- Dry front housing of an underwater robot. 120 a year, no tooling money. 0.6 MPa outside.
- Millimetres; x forward, y left, z up.
- Rear, x 33: flat cover, often opened; ring line 70.5 x 94.5 from z 23.8, M2 screws outside it.
- Window: seat x 87, centre z 74, 61.6 x 35.6, eight screws, 1.8 ring.
- Lamps: 9 spigots, y ±27.5, z 34.5, x 80.
- Panes: 34 x 14 at z 40.5, x 88, its back hollowed to x 86 for the rangefinder; 22 x 8.5 at z 105, x 86.
- Rangefinder: back x 72, 13.5 deep, z 40.5.
- Roof: M12 socket x 61.5, z 126; M6 sleeves x 45.5, y 0 and ±11.
- Floor: 13 pressure cap x 74; 5 hydrophone x 53.
- Inside screws: camera rail x 71.5, y ±26.5; motor x 49, y ±16; board x 43, y ±29; indicator board x 74, y ±12.5; rangefinder x 73.5, y ±18.5.
- Outside screws: hood x 59.5, y ±30.5; chin y ±31, z 49; skids x 56.5, y ±23; pressure cap's clamp x 74, y ±14; hydrophone's holder x 53, y ±9.5.

So many seats in one pressure-tight body, with no money for a tool, point to sintered PA12. The printer makes bosses and ribs for nothing. Rims and ring seats are then machined, and epoxy closes the pores.

The wall is 3.5 mm, centred under the cover's ring. A 1.2 mm skin outside thickens the flat sides, where 0.49 x 0.6 x 36.5² / 4.7² gives about 18 MPa. Under the snout the floor is 8 mm thick.

The rangefinder reaches x 85.5, past the front face at x 80, so a snout runs out to x 88 round it. The window's opening weakens the front wall. A rib 10 mm deep above it, and haunches beside it, hold the seat against bowing. The window's groove is 1.3 mm deep, which squeezes the 1.8 mm ring by 28 %.

The rear flange has holes for M2 inserts, since that cover is opened again and again. Most other screws cut their own thread in 1.7 mm pilots.

CAD program (FreeCAD, mm):

```python
"""Front cabin."""

import math
import FreeCAD as App
import Part
from FreeCAD import Vector

CROWN_X = 61.5
HOOD_SCREW, HOOD_BOSS_Z = (59.5, 30.5), 117
INDICATOR_Z = 105
WINDOW_Z, WINDOW_W, WINDOW_H, WINDOW_R = 74, 61.6, 35.6, 15.5
LAMP_Y = 27.5
LAMP_Z = 34.5
LAMP_PORT_D = 9
RANGER_Z = 40.5
CHIN_REAR, JAW_FRONT, CHIN_SCREW = 46.5, 79, (31, 49)
FLANK_RIBS, FLANK_RIB_Y, FLANK_RIB_END = range(42, 54, 2), 41.5, 55  # thin ribs outside, on each flank
SKID_Y = 23
SKID_TOP = 14.5
SKID_EARS = (-39.5, 56.5)
WALL, FLANGE_W, FLANGE_T, COVER_T = 3.5, 6.5, 6, 6
GROOVE_W = 2
GROOVE_DEEP = 1.15
FINE_DEEP, LEAD_IN, LEAD_IN_ANGLE = 0.75, 0.4, 30  # seats of 1 mm cord, and the mouth of each bore that a ring enters
LEAD_IN_DEEP = LEAD_IN / math.tan(math.radians(LEAD_IN_ANGLE))
JOINT_X = 27  # outer face of the rear cover
FRONT_RIM = JOINT_X + COVER_T
FRONT_HALF = [(29, 22), (37, 30), (37, 95), (19, 120)]
FRONT_SKIN = 1.2
FRONT_SOLE = 2
FRONT_FLOOR = FRONT_HALF[0][1]
FRONT_ROOF = FRONT_HALF[-1][1]
FRONT_FACE = 80
WINDOW_SEAT = 87
SNOUT_FACE = 88
FRONT_INSIDE, SNOUT_ROOM, SNOUT_INSIDE = FRONT_FACE - WALL, 15.2, 81
SNOUT_HALF = SNOUT_ROOM + WALL
PANE_T = 3.6
PANE_R = 3
INFRARED_PANE, INDICATOR_PANE, INDICATOR_FACE, LIGHT_PIPE = (34, 14), (22, 8.5), 86, (16, 2.5)
WINDOW_WALL, WINDOW_FLANGE = 3, 5.4
WINDOW_GROOVE_W = 2.4
WINDOW_GROOVE_DEEP = 1.3
LINTEL_DEEP, LINTEL_TOP = 10, 92  # a rib from haunch to haunch holds the seat above the window against its flange
SCREW_OUT = 3
SCREW_PITCH = 27
SLEEVE_X = 45.5
SLEEVE_Y = (-11, 0, 11)
RING_SEAT_D = 8.5
SLEEVE_CORE = 5
SLEEVE_PAD_Z, SOCKET_Z, SOCKET_BOSS_D, SOCKET_SEAT = 112.5, 126, 20, 15.7
PRESSURE_X, PRESSURE_Z, PRESSURE_D, PRESSURE_SCREW = 74, 14, 13, 14
MIKE_X, MIKE_Z, MIKE_SCREW, MIKE_BOSS_Z, MIKE_SEAT = 53, FRONT_FLOOR - FRONT_SOLE, 9.5, 15, 7.3
MAIN_BOARD_X, MAIN_BOARD_Z, MAIN_BOARD_HOLES = 43, 60, (29, 25)
INDICATOR_BOARD_X, INDICATOR_SCREW = 74, (12.5, 101)
RANGER_EAR = 18.5
RANGER_EAR_T = 1.5
RANGER_BACK = 72
RANGER_WAY = (30.3, 9.2)
RAIL_SCREWS = [(26.5, 48), (26.5, 53.5)]
RAIL_SEAT = 71.5
MOTOR_SEAT_X, MOTOR_SEAT_SCREW = 49, (16, 30)
PILOT = 1.7
INSERT_HOLE, INSERT_DEEP = 3, 5.5
FAR = 200


def outline(points, radius=0):
    """A polygon with round corners; a corner's third number is its own radius."""
    corners = []
    for a, b, c in zip([points[-1], *points], points, [*points[1:], points[0]]):
        r, corner = b[2] if len(b) > 2 else radius, Vector(*b[:2])
        u, v = (Vector(*a[:2]) - corner).normalize(), (Vector(*c[:2]) - corner).normalize()
        half = u.getAngle(v) / 2
        start, end = corner + u * (r / math.tan(half)), corner + v * (r / math.tan(half))
        middle = corner + (u + v).normalize() * (r / math.sin(half) - r) if r else None
        corners.append((start, middle, end))
    edges = []
    for (start, middle, end), following in zip(corners, [*corners[1:], corners[0]]):
        if middle:
            edges.append(Part.Arc(start, middle, end).toShape())
        if (following[0] - end).Length > 1e-6:
            edges.append(Part.LineSegment(end, following[0]).toShape())
    return Part.Face(Part.Wire(edges))


def oblong(u, v, w, h, r=0):
    return outline([(u - w / 2, v - h / 2), (u + w / 2, v - h / 2), (u + w / 2, v + h / 2), (u - w / 2, v + h / 2)], r)


def slot(a, b, w):
    a, b = Vector(*a), Vector(*b)
    along = (b - a).normalize() * (w / 2)
    across = Vector(-along.y, along.x, 0)
    return Part.Face(Part.Wire([
        Part.Arc(a + across, a - along, a - across).toShape(),
        Part.LineSegment(a - across, b - across).toShape(),
        Part.Arc(b - across, b + along, b + across).toShape(),
        Part.LineSegment(b + across, a + across).toShape(),
    ]))


def both(half):
    """The points and their mirror images across the first coordinate."""
    return [*half, *((-p[0], *p[1:]) for p in reversed(half))]


def abreast(half):
    """The points and their mirror images across the second coordinate."""
    return [*half, *((p[0], -p[1], *p[2:]) for p in reversed(half))]


def grown(points, by):
    """An anticlockwise polygon with every side moved outward."""
    out = []
    for a, b, c in zip([points[-1], *points], points, [*points[1:], points[0]]):
        m, n = (Vector(q[1] - p[1], p[0] - q[0], 0).normalize() for p, q in ((a, b), (b, c)))
        shift = (m + n) * (by / (1 + m.dot(n)))
        out.append((b[0] + shift.x, b[1] + shift.y, *(max(r + by, 0.5) for r in b[2:])))
    return out


def spaced(points, pitch):
    """A place at each corner, and evenly between them."""
    return [(a[0] + (b[0] - a[0]) * k / n, a[1] + (b[1] - a[1]) * k / n)
            for a, b in zip(points, [*points[1:], points[0]]) for n in [math.ceil(math.dist(a, b) / pitch)] for k in range(n)]


def polar(r, angle):
    return r * math.cos(math.radians(angle)), r * math.sin(math.radians(angle))


WAY = {"X": Vector(1, 0, 0), "Y": Vector(0, 1, 0), "Z": Vector(0, 0, 1)}
TURN = {"X": App.Rotation(Vector(1, 1, 1), 120), "Y": App.Rotation(Vector(1, 0, 0), 90), "Z": App.Rotation()}


def sheet_at(axis, where):
    """The sketch plane across an axis: (y, z) across X, (x, z) across Y, (x, y) across Z."""
    return App.Placement(WAY[axis] * where, TURN[axis])


def prism(faces, axis, start, end):
    """Extrudes one sketch or several from start to end along an axis."""
    faces = faces if isinstance(faces, list) else [faces]
    sheet = sheet_at(axis, start).toMatrix()
    return [face.transformed(sheet).extrude(WAY[axis] * (end - start)) for face in faces]


def rounds(places, d, axis, start, end):
    """A boss at each place."""
    sheet = sheet_at(axis, start)
    return [Part.makeCylinder(d / 2, end - start, sheet.multVec(Vector(u, v, 0)), WAY[axis]) for u, v in places]


def lead_in(places, d, axis, mouth, way):
    """The cone at the mouth of each bore, which runs on in the direction way (1 or -1) along the axis."""
    sheet = sheet_at(axis, mouth)
    return [Part.makeCone(d / 2 + LEAD_IN, d / 2, LEAD_IN_DEEP, sheet.multVec(Vector(u, v, 0)), WAY[axis] * way) for u, v in places]


def window_outline(by=0, z=WINDOW_Z):
    return oblong(0, z, WINDOW_W + 2 * by, WINDOW_H + 2 * by, WINDOW_R + by)


def pane_outline(size, by=0, z=0):
    return oblong(0, z, size[0] + 2 * by, size[1] + 2 * by, PANE_R + by)


FRONT_SECTION = both(FRONT_HALF)
FRONT_SCREWS = spaced(grown(FRONT_SECTION, SCREW_OUT), SCREW_PITCH)
PANES = [(INFRARED_PANE, RANGER_Z, SNOUT_FACE), (INDICATOR_PANE, INDICATOR_Z, INDICATOR_FACE)]
LAMPS = both([(LAMP_Y, LAMP_Z)])
WINDOW_SCREWS = both(abreast([(10, WINDOW_H / 2 + 2.8), (WINDOW_W / 2 - WINDOW_R + polar(WINDOW_R + 2.8, 27)[0], WINDOW_H / 2 - WINDOW_R + polar(WINDOW_R + 2.8, 27)[1])]))
WINDOW_PILOTS = [(y, WINDOW_Z + z) for y, z in WINDOW_SCREWS]
MAIN_BOARD_SCREWS = [(y, MAIN_BOARD_Z + z) for y, z in both(abreast([MAIN_BOARD_HOLES]))]


def flange(section):
    return outline(grown(section, FLANGE_W), 6)


def front_room(by=0, corner=6 - WALL):
    return outline(grown(FRONT_SECTION, by - WALL), corner + by)


WINDOW_SEAL = -0.9  # the ring's place, inward from the window's wall
WINDOW_GROOVE = window_outline(WINDOW_SEAL + WINDOW_GROOVE_W / 2).cut(window_outline(WINDOW_SEAL - WINDOW_GROOVE_W / 2)).Faces[0]


def make_front_cabin():
    profile = [(FRONT_RIM - 10, 0), (FRONT_FACE, 0), (FRONT_FACE, 112.5), (74, FRONT_ROOF + 0.5), (FRONT_RIM - 10, FRONT_ROOF + 0.5)]

    room = prism(front_room(), "X", 0, FAR)[0]
    room = room.common(prism(outline(grown(profile, -WALL)), "Y", -FAR, FAR)[0])
    room = room.fuse(prism(outline(both([(SNOUT_ROOM, FRONT_FLOOR + WALL), (SNOUT_ROOM, 47.5)]), 0.5), "X", FRONT_INSIDE, SNOUT_INSIDE))
    room = room.removeSplitter()
    room = room.cut(rounds(both([(RANGER_EAR, RANGER_Z)]), 6, "X", RANGER_BACK + RANGER_EAR_T, FAR))
    room = room.cut(prism([oblong(y, 49.5, 12, 14) for y in (28.5, -28.5)], "X", RAIL_SEAT, FAR))
    room = room.cut(rounds(MAIN_BOARD_SCREWS, 6, "X", MAIN_BOARD_X, MAIN_BOARD_X + 9))
    room = room.cut(prism([oblong(math.copysign(32, y), z, 6, 4) for y, z in MAIN_BOARD_SCREWS], "X", MAIN_BOARD_X, MAIN_BOARD_X + 9))
    room = room.cut(prism([oblong(y, z - 2, 6.5, 10.5, 3) for y, z in both([MOTOR_SEAT_SCREW])], "X", MOTOR_SEAT_X, MOTOR_SEAT_X + 9))
    room = room.cut(rounds(both([INDICATOR_SCREW]), 5, "X", INDICATOR_BOARD_X, FAR))
    room = room.cut(prism(slot((SLEEVE_X, SLEEVE_Y[0]), (SLEEVE_X, SLEEVE_Y[-1]), 10), "Z", SLEEVE_PAD_Z, FAR))
    for side in (1, -1):  # haunches from the floor and the side walls to the front
        room = room.cut(prism(outline([(FRONT_INSIDE - 3.2, FRONT_FLOOR + WALL), (FRONT_INSIDE, FRONT_FLOOR + WALL), (FRONT_INSIDE, FRONT_FLOOR + WALL + 3.6)]), "Y", side * SNOUT_ROOM, side * FAR))
        room = room.cut(prism(outline([(FRONT_INSIDE - 12, side * 33.6), (FRONT_INSIDE + 1, side * 33.6), (FRONT_INSIDE + 1, side * 29.8), (RAIL_SEAT, side * 29.8)]), "Z", 42.5, LINTEL_TOP))
    room = room.cut(prism(oblong(FRONT_INSIDE, 0, 2 * LINTEL_DEEP, FAR), "Z", WINDOW_Z + WINDOW_H / 2 - WINDOW_WALL, LINTEL_TOP))
    room = room.removeSplitter()

    cabin = prism(outline(FRONT_SECTION, 6), "X", FRONT_RIM, FAR)[0]
    cabin = cabin.common(prism(outline(profile), "Y", -FAR, FAR)[0])
    cabin = cabin.fuse(prism(flange(FRONT_SECTION), "X", FRONT_RIM, FRONT_RIM + FLANGE_T + 1))
    cabin = cabin.fuse(prism(window_outline(WINDOW_FLANGE), "X", FRONT_FACE, WINDOW_SEAT))
    cabin = cabin.fuse(prism(outline(both([(SNOUT_HALF, FRONT_FLOOR), (SNOUT_HALF, 50.5)]), 2), "X", FRONT_FACE - 1, SNOUT_FACE))
    cabin = cabin.fuse(prism(outline(both([(SNOUT_HALF, 48), (SNOUT_HALF, 53)])), "X", FRONT_FACE - 1, WINDOW_SEAT))
    cabin = cabin.fuse(prism(oblong(0, 104.3, 32, 15.6, 3), "X", FRONT_FACE - 1, INDICATOR_FACE))
    cabin = cabin.fuse(rounds(both([(RANGER_EAR, RANGER_Z)]), 6.5, "X", FRONT_FACE, 84))
    cabin = cabin.fuse(rounds(abreast([HOOD_SCREW]), 7, "Z", 98, HOOD_BOSS_Z))
    cabin = cabin.fuse(rounds(abreast([(SKID_EARS[1], SKID_Y)]), 8, "Z", SKID_TOP, FRONT_FLOOR + 1))
    cabin = cabin.fuse(rounds(abreast([(MIKE_X, MIKE_SCREW)]), 6, "Z", MIKE_BOSS_Z, FRONT_FLOOR + 1))
    cabin = cabin.fuse(prism([slot(*abreast([(PRESSURE_X, PRESSURE_SCREW)]), 7), slot((PRESSURE_X, 1), (PRESSURE_X, -1), 21)], "Z", PRESSURE_Z, FRONT_FLOOR + 1))
    cabin = cabin.fuse(prism(outline(abreast([(62, 27), (74.5, 27), (74.5, SNOUT_HALF), (85, SNOUT_HALF)]), 1.5), "Z", FRONT_FLOOR - 4.5, FRONT_FLOOR + 1))  # doubles the floor under the snout
    cabin = cabin.fuse(prism(oblong(52, 0, 26, 52), "Z", MIKE_Z, FRONT_FLOOR + 1))
    cabin = cabin.removeSplitter()
    for side in (1, -1):
        flank = FRONT_HALF[1][0]
        cabin = cabin.fuse(prism(outline([(side * (flank - 1), 30), (side * (flank + FRONT_SKIN), 34), (side * (flank + FRONT_SKIN), 90), (side * (flank - 1), 95)]), "X", FRONT_RIM + FLANGE_T, JAW_FRONT - 4.5))
        rib = outline([(FRONT_RIM + FLANGE_T, side * flank), (FLANK_RIB_END, side * flank), (CHIN_REAR, side * FLANK_RIB_Y), (FRONT_RIM + FLANGE_T, side * FLANK_RIB_Y)])
        for z in FLANK_RIBS:
            cabin = cabin.fuse(prism(rib, "Z", z - 0.5, z + 0.5))
    cabin = cabin.fuse(rounds([(CROWN_X, 0)], SOCKET_BOSS_D, "Z", FRONT_ROOF - 1, SOCKET_Z))
    cabin = cabin.removeSplitter()
    cabin = cabin.cut(room)

    # front: window and its groove, lamps, infrared port, indicator
    cabin = cabin.cut(prism(window_outline(-WINDOW_WALL), "X", FRONT_INSIDE - 1, FAR))
    cabin = cabin.cut(prism(WINDOW_GROOVE, "X", WINDOW_SEAT - WINDOW_GROOVE_DEEP, FAR))
    cabin = cabin.cut(rounds(WINDOW_PILOTS, PILOT, "X", WINDOW_SEAT - 7.2, FAR))
    cabin = cabin.cut(rounds(LAMPS, LAMP_PORT_D, "X", FRONT_INSIDE - 1, FAR))
    cabin = cabin.cut(lead_in(LAMPS, LAMP_PORT_D, "X", FRONT_FACE, -1))
    cabin = cabin.cut(prism(oblong(0, RANGER_Z, *RANGER_WAY, 1.2), "X", FRONT_FACE, FAR))
    cabin = cabin.cut(prism(oblong(0, INDICATOR_Z, LIGHT_PIPE[0] + 0.6, LIGHT_PIPE[1] + 0.6, 1), "X", FRONT_INSIDE - 1, FAR))
    for size, z, face in PANES:
        cabin = cabin.cut(prism(pane_outline(size, 0, z), "X", face - PANE_T, face))
        mouth = [pane_outline(size, by, z).transformed(sheet_at("X", x).toMatrix()).OuterWire for x, by in ((face, LEAD_IN), (face - LEAD_IN_DEEP, 0))]
        cabin = cabin.cut(Part.makeLoft(mouth, True, True))
    cabin = cabin.cut(rounds(both([CHIN_SCREW]), PILOT, "X", FRONT_FACE - 6.2, FAR))

    # roof: aerial sleeves, add-on socket, hood screws
    cabin = cabin.cut(rounds([(SLEEVE_X, y) for y in SLEEVE_Y], SLEEVE_CORE, "Z", 110, FAR))  # cores of M6 threads
    cabin = cabin.cut(rounds([(SLEEVE_X, y) for y in SLEEVE_Y], RING_SEAT_D, "Z", FRONT_ROOF - FINE_DEEP, FAR))
    cabin = cabin.cut(rounds([(CROWN_X, 0)], 11, "Z", 110, FAR))  # core of an M12 x 1 thread
    cabin = cabin.cut(rounds([(CROWN_X, 0)], SOCKET_SEAT, "Z", SOCKET_Z - GROOVE_DEEP, FAR))
    cabin = cabin.cut(rounds(abreast([HOOD_SCREW]), PILOT, "Z", HOOD_BOSS_Z - 7, FAR))

    # floor: pressure unit, hydrophone, skids
    cabin = cabin.cut(rounds([(PRESSURE_X, 0)], PRESSURE_D, "Z", 0, 28))
    cabin = cabin.cut(rounds([(PRESSURE_X, 0)], 17, "Z", 0, PRESSURE_Z + 1.5))
    cabin = cabin.cut(lead_in([(PRESSURE_X, 0)], PRESSURE_D, "Z", PRESSURE_Z + 1.5, 1))
    cabin = cabin.cut(rounds(abreast([(PRESSURE_X, PRESSURE_SCREW)]), PILOT, "Z", 0, PRESSURE_Z + 8.2))
    cabin = cabin.cut(rounds([(MIKE_X, 0)], 5.2, "Z", 0, 28))
    cabin = cabin.cut(rounds([(MIKE_X, 0)], MIKE_SEAT, "Z", 0, MIKE_Z + GROOVE_W + 0.5))
    cabin = cabin.cut(lead_in([(MIKE_X, 0)], MIKE_SEAT, "Z", MIKE_Z, 1))
    cabin = cabin.cut(rounds(abreast([(MIKE_X, MIKE_SCREW)]), PILOT, "Z", 0, MIKE_BOSS_Z + 6.6))
    cabin = cabin.cut(rounds(abreast([(SKID_EARS[1], SKID_Y)]), INSERT_HOLE, "Z", 0, SKID_TOP + 7.2))

    # screws from behind
    cabin = cabin.cut(rounds(FRONT_SCREWS, INSERT_HOLE, "X", 0, FRONT_RIM + INSERT_DEEP))
    cabin = cabin.cut(rounds(MAIN_BOARD_SCREWS, PILOT, "X", MAIN_BOARD_X, MAIN_BOARD_X + 7))
    cabin = cabin.cut(rounds(both([MOTOR_SEAT_SCREW]), PILOT, "X", MOTOR_SEAT_X, MOTOR_SEAT_X + 7.2))
    cabin = cabin.cut(rounds(both(RAIL_SCREWS), PILOT, "X", RAIL_SEAT, RAIL_SEAT + 5.3))
    cabin = cabin.cut(rounds(both([INDICATOR_SCREW]), PILOT, "X", INDICATOR_BOARD_X, INDICATOR_BOARD_X + 6))
    cabin = cabin.cut(rounds(both([(RANGER_EAR, RANGER_Z)]), PILOT, "X", RANGER_BACK, RANGER_BACK + 7.2))
    return cabin.removeSplitter()


result = make_front_cabin()
Part.show(result)
```
